Carbon tubes, 99.9 mm outside and 94 inside, carry a drone's rotors and are gripped at each end by a slit clamp. The clamp's friction takes the flight loads, but a small part must set the tube's angle and keep it from turning or sliding out if the grip slackens. Measured from the tube's axis, the clamp's 3 mm slit runs out to 68 mm, and an M6 clamp screw crosses it at 60 mm. The slit has to close a little as the screw is tightened. Cables fill the tube, so nothing may stand inside its bore; the tube's maker will cut a slot to suit. Annual need: 160, for use in rain.

The clamp already has a slit and a screw across it, so a flat key can use both and needs no fastener of its own.

It is laser-cut from 2.5 mm 304 stainless and tumbled to take off sharp edges that could cut the carbon or the cables. It is 0.5 mm thinner than the slit, so the clamp can close on the tube before it meets the key.

A 6.1 mm hole hangs it on the clamp screw. From there a tongue reaches inward to 47.2 mm from the axis, through all but the last 0.2 mm of the tube's 3 mm wall. Outward it ends at 67 mm, just inside the clamp's edge.

The tongue's 16 mm width lies along the tube. That gives a long face against turning, while the slot takes only a narrow strip out of the tube's circumference. A slot 2.6 mm wide leaves 0.1 mm of play, and the slit, before it closes, another 0.5 mm: together 0.6 mm, about 0.7° at this radius. The key sets the angle no closer than that, so the rotors are levelled within it before the clamps are tightened.

The key hangs on a single screw, so a sliding tube pushes it to swing out of the slot. A plain strip, 16 mm wide over its whole length and flush with the bore, would give way, and a corner would tip up to 1.9 mm into the bore, among the cables. So the key is 32 mm wide from 50.2 mm to 67 mm from the axis, and only the tongue is 16 mm wide. The shoulders lie in the slit 0.25 mm clear of the tube, and meet its outside when the key has tilted by about 1°. By then the tongue's corner has risen by 0.12 mm, which is less than the 0.2 mm that it stops short of the bore.

The model, in build123d:

```python
"""Tube key. Hangs on a clamp screw, thinner than the slit, and stands in a slot in the tube's wall."""

from build123d import *

TUBE_D = 100
TUBE_WALL = 3
KEY_W = 16  # the tongue in the tube's slot
SHOULDER_W = 32  # the shoulders meet the tube's outside when the key tilts
KEY_GAP = 0.2  # keeps the shoulders off the tube, and the tilted tongue out of its bore
KEY_T = 2.5
FIN_Z = 68
CLAMP_Z = 60


def pierce(*patterns):
    """Round holes in a sketch: each pattern is a diameter and its places."""
    for d, points in patterns:
        with Locations(*points):
            Circle(d / 2, mode=Mode.SUBTRACT)


low, shoulder, high = -FIN_Z + 1, -TUBE_D / 2 - KEY_GAP, TUBE_WALL - TUBE_D / 2 - KEY_GAP
with BuildPart() as key:
    with BuildSketch(Plane.XZ):
        for width, bottom, top in ((SHOULDER_W, low, shoulder), (KEY_W, -CLAMP_Z, high)):
            with Locations((0, (bottom + top) / 2)):
                RectangleRounded(width, top - bottom, 1)
        pierce((6.1, [(0, -CLAMP_Z)]))
    extrude(amount=KEY_T / 2, both=True)

result = key.part
```
